A toy cat's head opens at a seam between face and back, and each ear is split with it. This is the rear half of the right ear.

Datum: chin on the neck axis; x to the cat's left, y up, z forward, head seam z = 0, mm.
- Front half of the ear: meets on a plane through (-20.3, 52, 1.9), leaning 22° outward and 11.3° forward. Measured up the ear from there, its edges lie 22.4 inward and 17.8 outward at -5, and 16.2 and 12.3 at 13; the tip is at 26.5.
- Back of head: rounded, about 30 half wide and 34.5 deep at y 46, 23 and 25.5 at y 59. A hole 2.4 across, along z, at (-20, 58), ends at z -8.5.
- A pad of the face, 23 x 37, fills the middle of the ear forward of z 0; clear it. Round it the face carries on the outline of the back of the head from z 0 and draws in slowly; clear that too.
- The head must still open with the ear in place. Children pull at it.
- 100,000 a year.

Because the head must open, this half may be fixed only to the back of the head. I cement it there, which suits ABS, and leave a gap of 0.08 mm to the front half.

It is a hollow moulding with walls of about 1.6 mm that parts on the leaning seam plane. The inside follows the skull with 0.08 mm for the cement, so the joint runs along the whole edge behind z = 0. Forward of that, the inner edge reaches up to 3.7 mm over the face. The cement must stop short of z = 0, or it glues the head shut.

Near its foot the ear is up to about 23.5 mm deep towards the rear. It runs out over the skull instead of standing on it as a thin blade, and this gives the cement more length against a pull.

A peg 2.2 mm across enters the hole along z and ends 0.5 mm short of its floor. It places the ear while the cement sets. The middle is cut away forward of z = -0.1 for the pad of the face.

The model, in build123d:

```python
"""Right ear back."""

import math
from bisect import bisect
from functools import cache
from itertools import pairwise
from build123d import *

SKIN_DRAFT = 1.5
CORE_DRAFT = 0.6
FAR = 40  # past any skin
HEAD_ROWS = ((0, 0, 0, 0, 2.2), (0.6, 12, 27, 14, 2.2), (7.5, 32, 36, 25.5, 2.2), (19, 37.3, 36.3, 34, 2.2), (32, 33, 34, 36.5, 2.2), (46, 31, 31.5, 35.5, 2.2),
             (59, 24.5, 26.5, 27, 2.2), (67.3, 9, 12, 12, 2.2), (67.3, 0, 0, 0, 2.2))
NOSE_Y = 23.5
SPEAKER_Y = 33
EAR_ROOT, EAR_LEAN, EAR_NOD = (20.3, 52, 1.9), 22, 11.3  # the seam of an ear starts from that of the head, and leans forward
EAR_ROWS = ((-18, -23.5, 17.8, 6.1, 27.4), (-5, -22.6, 18.1, 5.8, 26.1), (4, -20.6, 16, 5.4, 23.4), (13, -16.5, 12.6, 5, 17.9), (21, -10.8, 7.4, 4.5, 10.2),
            (26.5, -4.5, 1, 3.2, 3.5), (26.5, -2, -2, 0, 0))  # height, inner and outer edge, depth to the front and to the back
EAR_FULLNESS, EAR_SEAM = (3.2, 1.9), 0.08  # in front and behind; the gap between the halves
EAR_WINDOW = ((-2, 19, 4), (4, 5, 15), (-7, -10, 4.5), (7.5, -10, 4.5), (-9, 0, 19.8))
EAR_WALL = 1.6
EAR_HEM = (-9.5, (0, -1, 0), (0.57, 1, 0.16))  # the lower edge: its height at the side, and the plane that it follows behind
EAR_PEG, EAR_PEG_D, EAR_PEG_Z = (20, 58), 2.2, -9  # locates the back of an ear in the back of the head


def lean(height, angle=CORE_DRAFT):
    return abs(height) * math.tan(math.radians(angle))


def prism(face, z0, z1):
    return Solid.extrude(Pos(0, 0, z0) * face, (0, 0, z1 - z0))


def post(at, d, root, tip, angle=CORE_DRAFT):
    """A boss or core pin along z: d across at its tip, and drafted toward its root."""
    return Solid.make_cone(d / 2 + lean(tip - root, angle), d / 2, abs(tip - root), Plane((*at, root), z_dir=(0, 0, tip - root)))


def drafted(face, root, tip, angle=CORE_DRAFT):
    """The face at the root, narrowing toward the tip."""
    body = Solid.extrude_taper(face, (0, 0, abs(tip - root)), angle)
    return Pos(0, 0, root) * (body if tip > root else body.mirror(Plane.XY))


def belt(circles, inset=0.0):
    """The face inside a line that runs anticlockwise round circles (x, y, radius), from one tangent to the next."""
    wheels = [(Vector(x, y), r - inset) for x, y, r in circles]
    normals = [(b - a).normalized().rotate(Axis.Z, -math.degrees(math.acos((ra - rb) / (b - a).length))) for (a, ra), (b, rb) in pairwise(wheels + wheels[:1])]
    edges = []
    for k, ((centre, r), (after, r_after)) in enumerate(pairwise(wheels + wheels[:1])):
        edges.append(Edge.make_tangent_arc(centre + normals[k - 1] * r, normals[k - 1].rotate(Axis.Z, 90), centre + normals[k] * r))
        edges.append(Edge.make_line(centre + normals[k] * r, after + normals[k] * r_after))
    return Face(Wire(edges))


def hollowed(outside, inside):
    with BuildPart() as shell:
        add(outside)
        add(inside, mode=Mode.SUBTRACT)
    return shell.part


@cache
def faired(rows):
    """The smooth run of rows that the guide rows span."""
    for _ in range(5):
        cut = [tuple(a + (b - a) * t for a, b in zip(p, q)) for p, q in pairwise(rows) for t in (0.25, 0.75)]
        rows = [rows[0], *cut[1:-1], rows[-1]]
    return rows


def egg(rows, centre=(0, 0, 0), upright=False):
    """A body with these rows along y (or z, if upright), as its reach from the centre in any direction, less an inset."""
    table = faired(rows)
    places = [row[0] for row in table]

    def holds(x, y, z):
        place, depth = (z, y) if upright else (y, z)
        if not places[0] < place < places[-1]:
            return False
        k = bisect(places, place)
        t = (place - places[k - 1]) / (places[k] - places[k - 1])
        _, width, plus, minus, full = (a + (b - a) * t for a, b in zip(table[k - 1], table[k]))
        return abs(x / width) ** full + abs(depth / (plus if depth > 0 else minus)) ** full < 1

    @cache
    def skin(way):
        near, far = 0, 90
        for _ in range(22):
            middle = (near + far) / 2
            near, far = (middle, far) if holds(*(c + w * middle for c, w in zip(centre, way))) else (near, middle)
        return near

    def reach(way, inset):
        length, step = skin(tuple(way)), 0.02
        if not inset:
            return length
        across = way.cross(Vector(0.3, 0.5, 0.8)).normalized() * step
        slopes = [(skin(tuple((way + aside).normalized())) - skin(tuple((way - aside).normalized()))) / (2 * step * length) for aside in (across, way.cross(across))]
        return length - inset * min(math.hypot(1, *slopes), 3.5)
    return reach


def dome(reach, centre, side, inset, rings=16, spokes=48):
    """The half of a body on one side of z = 0, lofted through rings, and leaning in from the seam for draft."""
    def spot(rise, turn):
        way = Vector(math.sin(turn) * math.cos(rise), math.cos(turn) * math.cos(rise), side * math.sin(rise))
        return Vector(centre) + way * reach(way, inset) * (1 - lean(math.sin(rise), SKIN_DRAFT) * math.cos(rise) ** 8)

    loops = [[spot(math.radians(88.8) * i / rings, math.tau * k / spokes) for k in range(spokes)] for i in range(rings + 1)]
    tip = loops[-1]
    crown = Plane(sum(tip, Vector()) / spokes, z_dir=(tip[0] - tip[spokes // 2]).cross(tip[spokes // 4] - tip[-spokes // 4]))
    loops[-1] = [point.project_to_plane(crown) for point in tip]
    return Solid.make_loft([Wire([Edge.make_spline(loop, periodic=True, parameters=list(range(spokes + 1)))]) for loop in loops])


def horn(rows, side, inset=0.0, count=18, spokes=32):
    """An ear along y that nods and closes to a tip."""
    last, full = len(rows) - 1, EAR_FULLNESS[side < 0]
    table = faired(tuple((y - inset * (k >= last - 1), x0 + inset * (k < last), x1 - inset * (k < last), max(front - inset if side > 0 else back - inset * 1.3, 0))
                         for k, (y, x0, x1, front, back) in enumerate(rows)))
    steps = [0]
    for p, q in pairwise(table):
        steps.append(steps[-1] + math.dist(p[:3], q[:3]))
    wires = []
    for i in range(count + 1):
        k = bisect(steps, run := steps[-1] * 0.985 * i / count)
        y, x0, x1, depth = (a + (b - a) * (run - steps[k - 1]) / (steps[k] - steps[k - 1]) for a, b in zip(table[k - 1], table[k]))
        points = []
        for turn in range(spokes):
            c, s = math.sin(math.tau * turn / spokes), -side * math.cos(math.tau * turn / spokes)
            swell = (abs(c) ** full + abs(s) ** full) ** (-1 / full)
            points.append(((x0 + x1) / 2 + (x1 - x0) / 2 * c * swell, y, EAR_ROOT[2] + y * math.tan(math.radians(EAR_NOD)) + depth * s * swell))
        wires.append(Wire([Edge.make_spline(points, periodic=True, parameters=list(range(spokes + 1)))]))
    return Solid.make_loft(wires)


brow_reach = egg(HEAD_ROWS, (0, NOSE_Y, 0))
skull_reach = egg(HEAD_ROWS, (0, SPEAKER_Y, 0))
EAR_FLAT = Pos(*EAR_ROOT[:2]) * Rot(0, 0, -EAR_LEAN)
EAR_TILT = Pos(0, 0, EAR_ROOT[2]) * Rot(EAR_NOD, 0, 0)


def ear_seam(side):
    """The plane on which the front (side 1) or the back of the left ear ends, facing into that half."""
    seam = Plane(EAR_FLAT * EAR_TILT)
    return Plane(seam.origin + seam.z_dir * side * EAR_SEAM / 2, z_dir=seam.z_dir * side)


@cache
def ear_forms(side):
    """A half of the left ear. Each is cemented to its own shell, so that the head still opens."""
    level, point, normal = EAR_HEM
    skull = dome(skull_reach, (0, SPEAKER_Y, 0), -1, -0.08)
    with BuildPart() as outside:
        add(EAR_FLAT * horn(EAR_ROWS, side))
        split(bisect_by=Plane(EAR_FLAT * Plane((0, level, 0), z_dir=(0, 1, -side * 0.03)).location))
        if side < 0:
            split(bisect_by=Plane(EAR_FLAT * Plane(point, z_dir=normal).location))
        split(bisect_by=ear_seam(side))
    with BuildPart() as inside:
        add(EAR_FLAT * horn(EAR_ROWS, side, EAR_WALL))
        add(EAR_FLAT * drafted(belt(EAR_WINDOW), 0, 14) if side > 0 else EAR_FLAT * prism(belt(EAR_WINDOW), -0.1, 14))
        if side > 0:
            add(dome(brow_reach, (0, NOSE_Y, 0), 1, -0.08))
        else:
            add(skull.fuse(Solid.extrude(skull.faces().sort_by(Axis.Z)[-1], (0, 0, 14))))
            add(post(EAR_PEG, EAR_PEG_D, -FAR, EAR_PEG_Z), mode=Mode.SUBTRACT)
    return outside.part, inside.part


@cache
def make_left_ear_back():
    return hollowed(*ear_forms(-1))


piece = make_left_ear_back()
about = Plane.YZ

with BuildPart() as other:
    add(piece)
    mirror(about=about, mode=Mode.REPLACE)

result = other.part
```
